A thumb, often wet, works the plunger of an ear syringe through this ring, and needs an opening of at least 25 mm. The ring stands on edge on the 6.8 mm wide end of a brass stem, in line with the rod; a seat will be milled there to suit its outer form, and the joint is made permanently with a torch. It carries a 100 N push toward the stem and a pull of up to 80 N away from it. The syringe is stored in a tray 50 mm high, and the ring may lie at any angle. It is washed, polished and always on show. Yearly need: 1,200.

A 28 mm opening gives the thumb some room, and 35 mm outside keeps the ring well under the tray's height at any angle. The band is 6.5 mm wide and 3.5 mm thick at the middle.

The pull bends it most: 0.318 x 80 x 15.75 = 401 N·mm. Counted as a plain strip of 6.5 x 2.3 mm, its thickness at the sides, that gives 70 MPa. This is acceptable even for brass softened by the torch.

The outside is crowned to a 5 mm radius, so the stem's seat can be one simple sweep of the same curve. All four edges are rounded by 1 mm, for the skin. Free-cutting brass tube is form-turned and parted, which wastes little metal; tumbling and buffing finish it.

The model, in OpenSCAD:

```openscad
// Thumb ring.

$fn = 96;

thumb_d = 35;
thumb_bore = 28;
thumb_w = 6.5;
thumb_crown = 5;
thumb_edge = 1;

d = thumb_d;
inside = thumb_bore;
width = thumb_w;
crown = thumb_crown;
rounding = thumb_edge;

// centre of the rounding between the flat side and the crown
crown_x = d / 2 - crown;
round_y = width / 2 - rounding;
round_x = crown_x + sqrt(pow(crown - rounding, 2) - pow(round_y, 2));

// angle at which that rounding runs into the crown
tangent_a = atan2(round_y, round_x - crown_x);

steps = $fn / 4; // segments per arc

// points from angle a0 to a1, leaving out the first and last "skip" points
function arc(centre, r, a0, a1, skip = 0) = [
    for (i = [skip : steps - skip])
        let (a = a0 + (a1 - a0) * i / steps)
        centre + r * [cos(a), sin(a)]
];

module profile() {
    polygon(concat(
        arc([crown_x, 0], crown, -tangent_a, tangent_a, skip = 1),
        arc([round_x, round_y], rounding, tangent_a, 90),
        arc([inside / 2 + rounding, round_y], rounding, 90, 180),
        arc([inside / 2 + rounding, -round_y], rounding, 180, 270),
        arc([round_x, -round_y], rounding, 270, 360 - tangent_a)
    ));
}

rotate_extrude() profile();
```
